- Screens the inside of a robot's turret from the slot in which its arm swings. Outdoor use; 2 a year.
- Places are y/z in mm, y rearward from the turret axis, z up from the ground.
- It hangs from a steel lip, 1 thick, z 549 to 571, y −240 to 197. The turret's floor is at z 411.
- An arm bracket passes through its plane: 120 wide at the floor, narrowing to a round top of radius 36 about −71/504.
- Behind the bracket, 2 mm from the screen's back, stands a gearbox: y −133 to −9, up to z 565. Nuts and screw ends must miss it.
- The shell, with this screen on it, lifts straight up off the turret.
- Two cables, 6 and 3 thick, cross at 176/439 and 168/452.
- An earthing screw stands on the floor behind it at y −221, and a clip must reach it from the slot.

The screen carries only its own weight and splashes, so it is a flat sheet of 3 mm acetal, cut by laser. It won't rust and needs no paint.

Its shape comes from the shell lifting off. The cut-out for the bracket is open at the bottom and 2 mm larger all round, so the screen drops over the bracket from above. A notch 30 mm wide and 50 mm high, also open below, does the same for the two cables. The lower edge stops 1 mm above the floor.

At the front the edge slants back from y −238 under the lip to y −200 at the floor, which leaves the earthing screw open to a clip. Five M3 screws along the top hold it to the lip; none is needed lower down. The second and third, at y −141 and −1, stand on either side of the gearbox.

The model, in CadQuery:

```python
"""Right slot plate, lying flat: x is the brief's y, y is its z, and z = 0 is the face away from the slot."""

import math
import cadquery as cq

CLEAR = {3: 3.4}  # ISO 273 medium
RING = (80, 165, 22)
RING_Z = 377
BASE_Z = RING_Z + RING[2]
BASE_T = 12
BASE_TOP = BASE_Z + BASE_T
SHELL_Z = (385, 570)
LID_LIP = 22
CABLE_NOTCHES = [(156, 186, 50)]
SLOT_PLATE_T, SLOT_SCREWS_Y, SLOT_SCREW_Z = 3, (-141, -1, 90, 181), 558
SHOULDER_AT = (-71, 504)
CHEEK_HALF = 60
CHEEK_TOP = 36


def sin(angle):
    return math.sin(math.radians(angle))


def cos(angle):
    return math.cos(math.radians(angle))


def heading(a, b):
    return math.degrees(math.atan2(b[1] - a[1], b[0] - a[0]))


def polar(r, angle, centre=(0, 0)):
    return centre[0] + r * cos(angle), centre[1] + r * sin(angle)


SLOT_FRONT, SLOT_REAR = -240, 197  # how far the lid lip and the slot plate reach
SHOULDER_H = SHOULDER_AT[1] - BASE_TOP


def cheek(out, thickness):
    """The cheek's outline, grown by out: straight sides, and a band drawn tight round three circles."""
    half, r, top_r = CHEEK_HALF + out, 25 + out, CHEEK_TOP + out
    right, left = (CHEEK_HALF - 25, -28), (25 - CHEEK_HALF, -28)
    # outward direction of the straight between the right and the top circle
    lean = heading(right, (0, 0)) - math.degrees(math.acos((r - top_r) / math.hypot(*right)))
    return (
        cq.Workplane("XY", origin=(*SHOULDER_AT, 0))
        .moveTo(-half, -SHOULDER_H)
        .lineTo(half, -SHOULDER_H)
        .lineTo(half, right[1])
        .threePointArc(polar(r, lean / 2, right), polar(r, lean, right))
        .lineTo(*polar(top_r, lean))
        .threePointArc((0, top_r), polar(top_r, 180 - lean))
        .lineTo(*polar(r, 180 - lean, left))
        .threePointArc(polar(r, 180 - lean / 2, left), (-half, left[1]))
        .close()
        .extrude(thickness)
    )


front, foot, top = SLOT_FRONT + 2, BASE_TOP + 1, SHELL_Z[1] - 2
slot_screws = [(y, SLOT_SCREW_Z) for y in (SLOT_FRONT + 17, *SLOT_SCREWS_Y)]

plate = (
    cq.Workplane("XY")
    .polyline([(front, top), (front, top - LID_LIP), (front + 38, foot), (SLOT_REAR, foot), (SLOT_REAR, top)])
    .close()
    .extrude(SLOT_PLATE_T)
    .edges("|Z")
    .fillet(2)
    .cut(cheek(2, SLOT_PLATE_T))
)

for y0, y1, height in CABLE_NOTCHES:
    notch = (
        cq.Workplane("XY", origin=(y0, BASE_Z, 0))
        .rect(y1 - y0, foot + height - BASE_Z, centered=False)
        .extrude(SLOT_PLATE_T)
        .edges("|Z")
        .fillet(8)
    )
    plate = plate.cut(notch)

result = (
    plate.faces(">Z")
    .workplane(origin=(0, 0, SLOT_PLATE_T))
    .pushPoints(slot_screws)
    .hole(CLEAR[3])
)
```
